In a robot's leg, 3 mm polymer ropes drive the joints. Each rope ends in a spliced eye, and this piece holds the eye and lets a mechanic tension the rope.

Requirements:
- Rope pull: up to 2.6 kN, in line with the rope.
- Two M4 cap screws, parallel to the rope and 5 mm to either side of its middle, pull the piece toward a wall. They must engage it directly.
- The bay is 17.6 mm long, measured across the rope. It is 15 mm wide round the rope's eye and narrows to 11 mm round one end of the piece.
- The eye is slipped on by hand before the piece goes into the bay, and must stay centred between the screws.
- Nothing may cut or chafe the rope.
- Outdoor use, with splash and grit.
- 800 a year.

The piece is a short beam: the rope pulls at its middle and a screw holds each side. A round bar does this and also gives the eye a smooth seat, so I turn it from 303 stainless, 10 mm in diameter and 17 mm long. Stainless needs no coating that a rope could wear through.

A round groove of 2 mm radius narrows the middle to 8 mm and centres the 3 mm rope. Each screw takes 1.3 kN. Bending at the waist is 1,300 × 5 / 50 = 130 MPa at most, which 303 bears.

The two M4 threads run right across the bar, 10 mm apart, so each has the bar's full thickness. That leaves 1.5 mm of metal outside each hole and 1.3 mm between hole and groove. The ends are chamfered by 0.3 mm, and the piece is tumbled smooth for the rope.

The model, in CadQuery:

```python
"""Rope toggle. The long thimble at a rope's far end"""

import cadquery as cq

THIMBLE_D, THIMBLE_WAIST, THIMBLE_COVE, THIMBLE_L, TOGGLE_L, TOGGLE_SCREW = 10, 8, 2, 8.5, 17, 5


def make_thimble(length=THIMBLE_L):
    """A barrel with a round waist for a rope's eye"""
    cove = (
        cq.Workplane("XZ")
        .moveTo(THIMBLE_WAIST / 2 + THIMBLE_COVE, 0)
        .circle(THIMBLE_COVE)
        .revolve(360, (0, 0, 0), (0, 1, 0))
    )
    return cq.Workplane("XY").cylinder(length, THIMBLE_D / 2).faces("|Z").edges().chamfer(0.3).cut(cove)


def toggle_screws(run):
    """The two screws beside a rope, whose toggle lies along z and is drawn toward +x."""
    return cq.Workplane("YZ", origin=(run, 0, 0)).pushPoints([(0, way * TOGGLE_SCREW) for way in (-1, 1)])


toggle = make_thimble(TOGGLE_L).cut(toggle_screws(THIMBLE_D).circle(4 / 2).extrude(-2 * THIMBLE_D))

result = toggle
```
